One axle joins and turns both driving wheels of a small rolling toy. Datum: its midpoint, on its axis.

- It runs in two plastic webs, 1.6 mm thick, centred 11.95 mm to each side, with 2.65 mm bores that open along the axle's plane.
- Two wheel hubs, bore 2.48 mm, occupy 3.4 to 10.95 mm on each side. They must turn with the axle and stop at 3.4 mm without a gauge.
- A gear turns above the midpoint, its lowest face 2.9 mm over the axis.
- Tyres stand at ±8.25 mm. One may carry all of 17 N.
- Torque is 21 mN m running and 80 mN m stalled, at 164 rpm.
- It must run very freely, in greased bores with some hair and damp.
- 100,000 a year.

The hubs need a stop, so a plain rod will not do. At this volume I extrude both ends down from 3.5 mm wire by cold heading, which leaves the shoulders without cutting. The steel is C10C, nickel-plated against damp.

The thick middle runs from −3.4 to +3.4 mm, and each hub is pressed up to its end. The middle's top is 1.75 mm above the axis, 1.15 mm clear of the gear. Each end is 2.5 mm across, knurled where the hub sits and plain in the web, with 0.15 mm of running clearance. Overall length is 26.4 mm, with chamfered ends.

With 17 N on one tyre the nearer web takes 14.4 N at a lever of 3.7 mm. That bends the 2.5 mm section at 35 MPa. A stall twists it at 80 / 3.07 = 26 MPa. Both are small for this steel.

The part in build123d (millimetres):

```python
"""Axle. Alike at both ends: a seat for a hub, drawn smooth here but knurled when made, then a plain journal."""

from build123d import *

LEAD_IN = 0.3
BEVEL_WHEEL_TOE = 3.4
AXLE_D = 2.5
SHOULDER = 0.5
SMALL_LEAD_IN = 0.2
AXLE_HALF = 13.2


def half_section(*points):
    """A polygon of (radius, height) corners, to revolve about Z."""
    with BuildSketch(Plane.XZ) as sketch:
        Polygon(*points, align=None)
    return sketch.sketch


def stepped_section(d, foot, low, high, top):
    """Radius and height of a shaft with chamfered ends of diameter d, and shoulders at low and high."""
    r, cut, neck = d / 2, LEAD_IN, SMALL_LEAD_IN / 2
    return [(0, foot), (r - cut, foot), (r, foot + cut), (r, low - neck), (r + neck, low), (r + SHOULDER, low),
            (r + SHOULDER, high), (r + neck, high), (r, high + neck), (r, top - cut), (r - cut, top), (0, top)]


def axle_section():
    return stepped_section(AXLE_D, -AXLE_HALF, -BEVEL_WHEEL_TOE, BEVEL_WHEEL_TOE, AXLE_HALF)


with BuildPart() as axle:
    revolve(half_section(*axle_section()), Axis.Z)

result = axle.part
```
